Holds a robot vacuum's sweeping roller (1,300 rpm) and leads dust to the bin. Users remove it by hand. Datum: body centre on the floor, y to tail, z up, mm.

- Roller: axis y −8.5, z 20; 42 across tufts. Its 5.5 square peg leaves at x −77 and ends in the drive pulley at x −86.5; a fixed 12.6 square block ends it, x 77 to 85.2.
- Chassis bay: x −82 to 95.6, y −38.3 to 27, roof z 44, sloping behind as y + z = 49.5. Below z 13.2 it reaches x 98.3.
- Sills: left wall, z 22.5, 7.8 wide at y −32 and 15; right pocket, wall x 103, roof z 20.5, sill z 13.2, y −10.8 to −2.2.
- Air outlet: 72 × 11, y 9 to 20.
- Guard below: x −79.2 to 94.3, y −32.7 to 22, top z 13.2; two front tabs, x ±30.4 to ±44.4, reach y −36.7. Its 7 mm hooks need sills: x ±49.4, z 16.2, rear; x ±37.4, z 15.2, front.
- Underside: z 11. Left of the bay the chassis has a ramped hump, y −27.5 to 17, down to z 4.4; it must run on across the holder to the guard's.

50,000 yearly.

Roller, air and three sets of catches meet here, so one ABS moulding joins them and keeps their positions true.

A tunnel of 21.6 mm radius wraps the roller, 0.6 mm outside its free tufts. The wall is 2 mm thick, and its crest at z 43.6 just clears the bay's roof. The throat continues the 72 × 11 mm outlet up to 0.3 mm below the slope.

The roller drops in from below. A notch 8.8 mm wide passes the turning peg, and a rib with a 12.9 mm slot keeps the square block from turning.

Two hooks catch the left sills. On the right a hairpin latch, 8 mm wide, springs over the pocket's sill, and its tail reaches down for a finger. One hand thus frees the holder once the guard is off and the roller out; until then the peg, 4.5 mm past the bay's wall in its pulley, holds it up.

Windows in the rear wall and the edge of the front flange are the guard's sills. Openings lean 3° where the mould's halves meet, so no slides are needed.

The model, in CadQuery:

```python
"""Roller holder."""

import math
import cadquery as cq

WALL = 2.2
DRAFT, LEAST_DRAFT, SHUT_OFF = 1, 0.6, 3  # the last where the mould's halves shut on each other
COVE = 1
ROOT = 0.5
SEAM = 0.3
BASE = 11
DECK = 31
TOP = 80
FLOOR = BASE + WALL
ROOF = 44
ROLLER_Y = -8.5
ROLLER_Z = 20
BAY_X0, BAY_X1, BAY_X2, BAY_Y0, BAY_Y1 = -82, 95.6, 98.3, -38.3, 27
GUARD_X0, GUARD_X1, GUARD_Y0, GUARD_Y1 = -79.2, 94.3, -32.7, 22
MOUTH_Y0 = -26.5
HUMP_Z = 4.4
CATCH_X, CATCH_W, BARB, HOLDER_CATCHES = 37.4, 7, 0.6, (-32, 15)
TAB_Y = BAY_Y0 + 1.6
TOE_X = 49.4
TOE_Z = 16.2
LATCH_X, LATCH_Y0, LATCH_Y1, LATCH_TOP, LATCH_BARB = 103, -16, 3, 20.5, 0.8
HOOK_X, HOOK_Z = BAY_X0 + SEAM + 0.15, LATCH_TOP + 2.1  # face and barb of the holder's catches
TUNNEL_R, TUNNEL_X0, TUNNEL_X1 = 21.6, -77, 92.9
THROAT_X, THROAT_Y0, THROAT_Y1 = 36, 9, 20
ROOF_SLOPE = 49.5
SHEATH_X1 = 85.2
SHEATH_W = 12.6


def polar(r, degrees, x=0, y=0):
    return x + r * math.cos(math.radians(degrees)), y + r * math.sin(math.radians(degrees))


def spread(start, end, draft):
    """How far a drafted wall leans between two levels."""
    return abs(end - start) * math.tan(math.radians(draft))


def block(x0, x1, y0, y1, z0, z1):
    return cq.Workplane("XY", origin=(x0, y0, z0)).box(x1 - x0, y1 - y0, z1 - z0, centered=False)


def flange(end, r, z0, z1):
    return block(BAY_X0 + SEAM, end, BAY_Y0 + SEAM, BAY_Y1 - SEAM, z0, z1).edges("|Z").fillet(r)


def shut_off(x0, x1, y0, y1, start, end):
    """A rectangular way for steel that widens from start to end."""
    grow = 2 * spread(start, end, SHUT_OFF)
    return (
        cq.Workplane("XY", origin=((x0 + x1) / 2, (y0 + y1) / 2, start))
        .rect(x1 - x0, y1 - y0)
        .workplane(offset=end - start)
        .rect(x1 - x0 + grow, y1 - y0 + grow)
        .loft(ruled=True)
    )


def between(x0, x1, start, end):
    """The room between two drafted end walls, which near each other from start to end."""
    lean = spread(start, end, DRAFT)
    return (
        cq.Workplane("XZ", origin=(0, 60, 0))
        .polyline([(x0, start), (x1, start), (x1 - lean, end), (x0 + lean, end)])
        .close()
        .extrude(120)
    )


def tunnel(grow, x0, x1, start, end):
    """The tunnel's side profile run along x, with drafted ends."""
    r, back = TUNNEL_R + grow, GUARD_Y1 + SEAM + grow
    front, corner = polar(r, 180 - DRAFT, ROLLER_Y, ROLLER_Z), polar(r, 45, ROLLER_Y, ROLLER_Z)
    return (
        cq.Workplane("YZ", origin=(-200, 0, 0))
        .moveTo(*front)
        .threePointArc(polar(r, 110, ROLLER_Y, ROLLER_Z), corner)
        .lineTo(back - 0.2, sum(corner) - back + 0.2)
        .lineTo(back, BASE)
        .lineTo(front[0] - 0.2, BASE)
        .close()
        .extrude(400)
        .intersect(between(x0, x1, start, end))
    )


def throat(grow, start, draft):
    plan = (
        cq.Sketch()
        .rect(2 * (THROAT_X + grow), THROAT_Y1 - THROAT_Y0 + 2 * grow)
        .vertices()
        .fillet(2 + grow)
    )
    return (
        cq.Workplane("XY", origin=(0, (THROAT_Y0 + THROAT_Y1) / 2, start))
        .placeSketch(plan)
        .extrude(TOP - start, taper=draft)
    )


right, seat = BAY_X2 - SEAM, SHEATH_W / 2 + 0.15

# Tunnel on its flange, throat and the sheath's seat
shell = tunnel(2, TUNNEL_X0 - 2, TUNNEL_X1 + 1.7, FLOOR + 1, TOP).edges("not <Z").fillet(COVE + 1.5)
holder = (
    flange(right, COVE, FLOOR, FLOOR + 2)
    .union(shell)
    .edges(
        cq.selectors.BoxSelector(
            (TUNNEL_X0 - 3, -33, FLOOR + 1.9), (TUNNEL_X1 + 3, 25, FLOOR + 2.1), boundingbox=True
        )
    )
    .fillet(COVE)
)
holder = holder.cut(
    block(BAY_X1 - 5, right + 1, -60, 60, FLOOR, FLOOR + 3).cut(
        flange(BAY_X1 - SEAM, COVE, FLOOR, FLOOR + 3)
    )
)
holder = holder.union(flange(right, 0.4, BASE, FLOOR))

# The ramped hump under the roller's peg, at the left
hump = (
    cq.Workplane("YZ", origin=(-100, 0, 0))
    .polyline([(MOUTH_Y0 - 1, BASE), (MOUTH_Y0 + 10, HUMP_Z), (9, HUMP_Z), (17, BASE)])
    .close()
    .extrude(50)
    .edges("<Z and |X")
    .fillet(3)
    .intersect(between(BAY_X0 + SEAM, GUARD_X0 - SEAM, BASE, 0))
)
holder = holder.union(hump)

level = ROOF_SLOPE - SEAM
under_slope = (
    cq.Workplane("YZ", origin=(-100, 0, 0))
    .polyline([(-150, 0), (level, 0), (level - TOP, TOP), (-150, TOP)])
    .close()
    .extrude(200)
)
holder = holder.union(throat(2.2, ROLLER_Z - 1, DRAFT).intersect(under_slope))
holder = holder.cut(
    tunnel(0, TUNNEL_X0, TUNNEL_X1 + 0.2, BASE, TOP).edges("not <Z").fillet(COVE)
)
holder = holder.cut(throat(0, ROLLER_Z - 2, LEAST_DRAFT))

sheath = (
    cq.Workplane("YZ", origin=(SHEATH_X1 - 10, 0, 0))
    .polyline(
        [
            (ROLLER_Y - seat - 0.3, 0),
            (ROLLER_Y + seat + 0.3, 0),
            (ROLLER_Y + seat, ROLLER_Z + seat),
            (ROLLER_Y - seat, ROLLER_Z + seat),
        ]
    )
    .close()
    .extrude(20)
)
rib = tunnel(1, SHEATH_X1 - 2.1, SHEATH_X1 + 0.2, ROOF, FLOOR + 1).cut(sheath)
crowns = [
    cq.Vertex.makeVertex(x, ROLLER_Y, ROLLER_Z + TUNNEL_R) for x in (SHEATH_X1 - 2.1, SHEATH_X1 + 0.2)
]
holder = (
    holder.union(rib)
    .edges()
    .filter(lambda e: min(e.distance(p) for p in crowns) < 0.1)
    .fillet(ROOT)
)

# Drive notch and toe windows
holder = holder.cut(
    shut_off(TUNNEL_X0 - 1.85, TUNNEL_X0 + 1, ROLLER_Y - 4.4, ROLLER_Y + 4.4, ROLLER_Z + 4.6, FLOOR)
)
for x in (-TOE_X, TOE_X):
    holder = holder.cut(
        shut_off(x - 3.85, x + 3.85, GUARD_Y1 - SEAM, GUARD_Y1 + 2.8, TOE_Z, DECK)
    )

# Room for the guard and its tabs
guard = block(GUARD_X0 - SEAM, GUARD_X1 + SEAM, GUARD_Y0 - SEAM, GUARD_Y1 + SEAM, BASE, FLOOR)
for x in (-CATCH_X, CATCH_X):
    guard = guard.union(
        block(x - 7 - SEAM, x + 7 + SEAM, TAB_Y - SEAM, GUARD_Y0 + 1, BASE, FLOOR)
    )
holder = holder.cut(guard)

# Latch on the right, catches on the left, sills for the guard's catches and toes
holder = holder.cut(
    block(BAY_X1 - SEAM, right + 1, LATCH_Y0 + 0.5, LATCH_Y1 - 0.5, BASE, FLOOR + 3)
)
holder = holder.cut(
    block(GUARD_X1, BAY_X1, LATCH_Y0 + 0.5, LATCH_Y1 - 0.5, BASE, FLOOR)
)  # room for the guard's gate mark
latch = (
    cq.Workplane("XZ", origin=(0, LATCH_Y1 - 5.5, 0))
    .polyline(
        [
            (BAY_X1 - 1.5, BASE),
            (BAY_X1 - 1.3, LATCH_TOP - 0.5),
            (LATCH_X - 2.6, LATCH_TOP - 0.5),
            (LATCH_X - 0.6, FLOOR + 3.2),
            (LATCH_X + LATCH_BARB, FLOOR + 0.6),
            (LATCH_X + LATCH_BARB, FLOOR + 0.1),
            (LATCH_X - 0.2, FLOOR + 0.1),
            (LATCH_X - 0.3, BASE - 1),
            (LATCH_X - 1.7, BASE - 1),
            (LATCH_X - 1.9, FLOOR + 2.2),
            (LATCH_X - 3.7, LATCH_TOP - 1.7),
            (BAY_X1 - 0.1, LATCH_TOP - 1.7),
            (BAY_X1 - 0.3, BASE),
        ]
    )
    .close()
    .extrude(LATCH_Y1 - LATCH_Y0 - 11)
    .edges(">>Z[-2] and |Y")
    .fillet(1.2)
    .edges(">Z and |Y")
    .fillet(2.4)
)
holder = holder.union(latch)

# The ways for the steel that forms the undersides of the holder's barbs
for y in HOLDER_CATCHES:
    x0, x1 = HOOK_X - BARB - SEAM - 0.1, HOOK_X
    y0, y1 = y - CATCH_W / 2 - 0.05, y + CATCH_W / 2 + 0.05
    grow = spread(HOOK_Z, FLOOR, SHUT_OFF)
    holder = holder.cut(shut_off(x0, x1, y0, y1, HOOK_Z, FLOOR))
    holder = holder.cut(block(x0 - grow, x1 + grow, y0 - grow, y1 + grow, 0, FLOOR))

# Upright catches whose faces carry a barb, with a lead-in
for y in HOLDER_CATCHES:
    hook = (
        cq.Workplane("XZ", origin=(0, y + CATCH_W / 2, 0))
        .polyline(
            [
                (HOOK_X + 1.45, FLOOR + 1),
                (HOOK_X + 0.12, FLOOR + 1),
                (HOOK_X, HOOK_Z),
                (HOOK_X - BARB - SEAM, HOOK_Z),
                (HOOK_X - BARB - SEAM, HOOK_Z + 0.5),
                (HOOK_X + 0.2, HOOK_Z + 2.4),
                (HOOK_X + 1.1, HOOK_Z + 2.4),
            ]
        )
        .close()
        .extrude(CATCH_W)
    )
    holder = holder.union(hook)

for x in (-CATCH_X, CATCH_X):
    holder = holder.cut(
        block(x - 4, x + 4, TAB_Y - SEAM, GUARD_Y0 + 0.45, BASE, FLOOR + 3)
    )

result = holder
```
